Design the fixed axle on which an idler gear turns inside a robot's wrist. It stands on an aluminium cheek that offers a round seat, 12 mm across and 1.5 mm deep, with an M4 thread in its middle, and it carries two 6800 bearings (10 x 19 x 5 mm) whose inner rings lie from 5 to 10 and from 11 to 16 mm above the cheek, with a loose 1 mm spacer between them. The gear's teeth lie 10 to 19 mm above the cheek and load the axle sideways with up to 390 N, in either direction and in grease; each robot has two, so 2,000 a year are needed.

One M4 screw down the middle can clamp everything, so the stud is a stepped sleeve with a 4.5 mm bore, turned from C45 bar and blackened.

A spigot of 11.97 mm centres it in the cheek. It is 1.3 mm long, 0.2 short of the seat's floor, so the 16 mm base rests on the cheek's face and holds the stud upright. Above it a collar of 13 mm, from 4 to 5 mm, supports the first inner ring and stays clear of the turning outer one.

The 10 mm journal ends at 15.7 mm, 0.3 below the top of the second ring. A washer under the screw head therefore presses on the rings and spacer and not on the stud.

The weakest section is the foot of the journal: 390 N × 9.5 mm / 94 mm³ = 39 MPa, which is low for C45.

The model, in build123d:

```python
"""Idler stud."""

from build123d import *

def stepped(outside, inside=None):
    """The half section of a turned piece, from its steps (diameter, from, to) along Z; a cone joins steps that don't meet."""
    inside = inside or [(0, outside[0][1], outside[-1][2])]
    outer, inner = ([(d / 2, z) for d, *span in steps for z in span] for steps in (outside, inside))
    return outer + inner[::-1]


CLEARANCE = {3: 3.4, 4: 4.5, 5: 5.5, 6: 6.6, 8: 9, 10: 11, 12: 13.5, 16: 18}  # ISO 273, medium; the hole for M16 is 0.5 wider than that
BEARING = {628: (8, 24, 8), 6002: (15, 32, 9), 6900: (10, 22, 6), 6800: (10, 19, 5), 6804: (20, 32, 7), 6004: (20, 42, 12), 6713: (65, 80, 7), 1918: (90, 125, 18)}
PLAY = 0.015
IDLER_SPACER = (10, 13, 1)
IDLER_STUD = stepped([(12 - 2 * PLAY, -1.3, 0), (16, 0, 4), (IDLER_SPACER[1], 4, 5), (BEARING[6800][0], 5, 15.7)], [(CLEARANCE[4], -1.3, 15.7)])


def outline(points, plane=Plane.XY):
    """A sketch through corners (x, y) or (x, y, radius)."""
    with BuildSketch(plane) as sketch:
        with BuildLine():
            Polyline(*[p[:2] for p in points], close=True)
        make_face()
        for x, y, radius in (p for p in points if len(p) > 2):
            fillet(sketch.vertices().sort_by_distance((x, y, 0))[0], radius)
    return sketch.sketch


def turned(points, plane=Plane.XY, mode=Mode.ADD):
    """Revolves a half section (radius, height) about the plane's normal."""
    revolve(outline(points, Plane(plane.origin, plane.x_dir, -plane.y_dir)), Axis(plane.origin, plane.z_dir), mode=mode)


def broken(points, size=0.5, keep=None):
    """A half section with a chamfer on each square outside corner, but for those at the radius to keep."""
    sense = sum(a[0] * b[1] - a[1] * b[0] for a, b in zip(points, points[1:] + points[:1]))
    out = []
    for before, corner, after in zip(points[-1:] + points[:-1], points, points[1:] + points[:1]):
        a, b = Vector(*before[:2]) - Vector(*corner[:2]), Vector(*after[:2]) - Vector(*corner[:2])
        if len(corner) == 2 and corner[0] not in (0, keep) and b.cross(a).Z * sense > 0 and abs(a.dot(b)) < 1e-6 and min(a.length, b.length) > 2.2 * size:
            out += [(corner[0] + size * way.X, corner[1] + size * way.Y) for way in (a.normalized(), b.normalized())]
        else:
            out.append(corner)
    return out


with BuildPart() as stud:
    turned(broken(IDLER_STUD, 0.3, keep=CLEARANCE[4] / 2))

result = stud.part
```
